- Parts one level of a delivery cabin into two compartments for two recipients.
- Must draw out by hand when both doors are open, and must stay in if either is shut.
- Datum: the middle of the compartment's mouth; depth runs inward.
- The compartment is fitted tipped by 0.7°, so that its floor lies level. Its mouth and the door backs stand upright, so against its depth they lean forward at the top by 0.7°.
- Channels in floor and ceiling: 12.7 mm wide at the mouth, narrowing to 3.5 mm at the back wall, 377.5 mm in. From channel bottom to channel bottom it is 234 mm at the mouth and 224.8 mm at the back. The channels are 4 mm deep.
- Shut doors: their flat backs stand 2.5 mm in front of the mouth and begin 3.85 mm to each side of the middle.
- Goods lean on it with up to 50 N, spread out.
- Food packaging, wet wiping.
- 4,000 a year.

The channels already taper, and I use that. Runners along the top and bottom edges widen from about 3 mm at the back to 12.3 mm in front, with 0.2 mm of room a side. They fit snugly when home and come loose at the first pull.

The doors do the locking. A front stile 24 mm wide stands behind the door backs, by 0.5 mm at its foot and 3.3 mm at its top, and each shut door laps it by 8 mm. One shut door is therefore enough to hold the divider in.

I mould it in ABS, parted along its middle plane, so that both faces draw cleanly. The web is 3 mm thick. Held top and bottom, it bends by about 4 mm under 50 N of leaning goods, at under 3 MPa, which is acceptable for a partition. The upper edge has 0.4 mm of extra headroom so that it does not bind. The two sides are mirror images, so there is no wrong face.

There is no wrong way up either. The divider also slides in upside down, and a stile that leans with the doors then leans the wrong way: its foot stands about 2 mm into the door backs, so the doors cannot shut. I therefore set the stile square to the depth, with its front 0.6 mm in front of the mouth's middle. It clears the doors by at least 0.5 mm either way up (2.5 - 0.6 - 111 x tan 0.7° = 0.5 mm at the foot), and they still hold it in.

The model, in CadQuery:

```python
"""Divider. The middle of the compartment's mouth is at x = 0, y = LINER_FRONT, z = 0; y runs inward and z up. Its runners fill the compartment's channels. Its stile stands behind both doors, so it draws out only while both are open."""

import math
import cadquery as cq

WALL = 3
DRAFT = 1
LINER_H = 232
LINER_FRONT = -154.5
LINER_BACK = 226
LINER_DRAFT = 0.7
GROOVE = 4
DIVIDER_T = 3
STILE_W, STILE_Y, DIVIDER_PLAY = 24, LINER_FRONT - 0.6, 0.2  # each shut door laps the divider's stile by 8


def shifted(points, x=0, y=0):
    return [(u + x, v + y) for u, v in points]


def liner_taper(y):
    return (y - LINER_FRONT) * math.tan(math.radians(LINER_DRAFT))


def runner_half(y):
    """Half the width of a divider's edge, which widens with the draft of its channel."""
    return DIVIDER_T / 2 + liner_taper(LINER_BACK) - liner_taper(y)


DIVIDER_BACK = LINER_BACK - WALL - 2 * DIVIDER_PLAY

half = lambda y: LINER_H / 2 + GROOVE - WALL - liner_taper(y)
front, back, tall, headroom = LINER_FRONT + 1.5, DIVIDER_BACK, LINER_H / 2 - WALL - 2, 2 * DIVIDER_PLAY
nose = [(STILE_Y, tall), (STILE_Y, -tall)]  # square to the depth, so that it clears the shut doors either way up
lower, upper = [(y, -half(y)) for y in (front, back)], [(y, half(y) - headroom) for y in (back, front)]

runners = (
    cq.Workplane("YZ")
    .polyline(lower + shifted(lower[::-1], y=DIVIDER_T))
    .close()
    .polyline(upper + shifted(upper[::-1], y=-DIVIDER_T))
    .close()
    .extrude(runner_half(front), taper=DRAFT)
)
plan = (
    cq.Workplane("XY")
    .polyline([(0, front), (runner_half(front), front), (runner_half(back), back), (0, back)])
    .close()
    .extrude(LINER_H, both=True)
)
web = (
    cq.Workplane("YZ")
    .polyline([*nose, (front, -tall), *lower, *upper, (front, tall)])
    .close()
    .extrude(DIVIDER_T / 2)
)
stile = (
    cq.Workplane("YZ")
    .polyline(nose + shifted(nose[::-1], DIVIDER_T))
    .close()
    .extrude(STILE_W / 2, taper=DRAFT)
)
divider = runners.intersect(plan).union(web).union(stile).mirror("YZ", union=True)

result = divider
```
